The coupling of a vacuum pump turns inside a cast lantern, behind a slotted sleeve that keeps fingers out. This part carries the sleeve on the lantern's floor.

- Seat: a flat machined recess, 214 mm in diameter and 3 mm deep, with four M6 threads 12 mm deep on a 184 mm circle, at 45° to the horizontal. The screws have button heads of 10.5 mm and are reached from the motor's end.
- Sleeve: mild steel, 212 mm outside, 1.5 mm wall, 168 mm long, about 1 kg. It lies with its axis horizontal, held at this end only, and must come out in one piece with its foot.
- A seal housing with a 130 mm flange sits in the middle of the floor. It must come out with the guard in place.
- Dry air, 5 to 40 °C.
- Yearly need: 400.

A flat ring is enough here: the load is the sleeve's own weight, 9.8 N × 0.084 m = 0.8 N·m at the foot. It is laser-cut from 3 mm mild steel, which welds readily to the sleeve. The pair is zinc plated after welding, since the heat would burn a coating off.

The outside is 212 mm, the same as the sleeve's, so the joint can be stitched from outside. It leaves 1 mm all round in the recess. At 3 mm thick, the ring's upper face is level with the recess's rim, and the sleeve does not stand sunk in that narrow gap.

The bore of 164 mm lets the 130 mm seal housing pass with 17 mm to spare all round. It still leaves 6.7 mm of metal inside the screw holes. These are 6.6 mm wide on the 184 mm circle, which keeps the button heads about 7 mm from the sleeve's inner wall.

The model, in FreeCAD:

```python
"""Guard foot. The guard is welded on this ring, and screwed by it to the lantern's floor."""

import FreeCAD as App
import Part
from FreeCAD import Vector
from math import cos, radians, sin

GUARD_D = 212
GUARD_FOOT_T = 3
GUARD_FOOT_BORE = 164
GUARD_PCD = 184
CLEAR = {3: 3.4, 5: 5.5, 6: 6.6, 8: 9, 12: 13.5}


def polar(r, angle, x=0):
    return x + r * cos(radians(angle)), r * sin(radians(angle))


def circle_of(d, n=4, start=45):
    return [Vector(*polar(d / 2, start + k * 360 / n), 0) for k in range(n)]


foot = Part.makeCylinder(GUARD_D / 2, GUARD_FOOT_T)
bore = Part.makeCylinder(GUARD_FOOT_BORE / 2, GUARD_FOOT_T)
holes = [Part.makeCylinder(CLEAR[6] / 2, GUARD_FOOT_T, p) for p in circle_of(GUARD_PCD)]

result = foot.cut([bore] + holes)
Part.show(result)
```
